Inside each side beam of a gait trainer, this part carries the front cross member on from the beam's inner wall to its outer one. The beam is a folded steel channel, open below, with 3 mm walls 94 mm apart inside and lower edges 15 mm above the floor. The cross member, a welded steel tube 50 mm wide and 20 mm high, meets the inner wall from outside with its underside 17 mm above the floor. From the cross member's centreline, a foot support begins 25.5 mm ahead and a column's stiffener 32 mm behind. When a patient stands on one foot, the joint must pass on 95 N m about the beam's long axis. Yearly need: 120.

Welded to the inner wall alone, the cross member would try to bend a 3 mm sheet with 95 N m. Carried across to the outer wall, the same moment becomes a pair of forces of about 95 / 0.094 = 1 kN, one up and one down, which the walls take in their own plane.

The insert is a piece of box tube, 40 x 20 x 2 mm, in weldable S235. Its height matches the cross member, so top and bottom walls line up through the sheet. The stress is about 70 MPa at most.

At 40 mm wide it leaves 5.5 mm to the foot support and 12 mm to the stiffener. A 50 mm tube would leave only 0.5 mm in front. The length is 93.9 mm, which gives 0.05 mm at each end in a channel that is true to size. Folding can put the inside width out by a few tenths of a millimetre, so each insert is sawn 0.1 to 0.5 mm shorter than the width measured at its place. It then slides in from below and is welded to both walls. Two square saw cuts make the whole part.

CAD program (CadQuery, mm):

```python
"""Tie insert. The origin is its middle, 27 mm above the floor on the cross member's centreline; x runs along the side beam, y across it."""

import cadquery as cq

WELD_GAP = 0.05

CHANNEL_T = 3
BEAM_W = 100
BEAM_IN = BEAM_W / 2 - CHANNEL_T
TIE_H = 20
TIE_WALL = 2
TIE_R = 4
TIE_INSERT_W = 40  # carries the front tie on through a side beam, ahead of its column

length = 2 * (BEAM_IN - WELD_GAP)

bore = (
    cq.Workplane("XY")
    .box(TIE_INSERT_W - 2 * TIE_WALL, length, TIE_H - 2 * TIE_WALL)
    .edges("|Y")
    .fillet(TIE_R - TIE_WALL)
)

result = (
    cq.Workplane("XY")
    .box(TIE_INSERT_W, length, TIE_H)
    .edges("|Y")
    .fillet(TIE_R)
    .cut(bore)
)
```
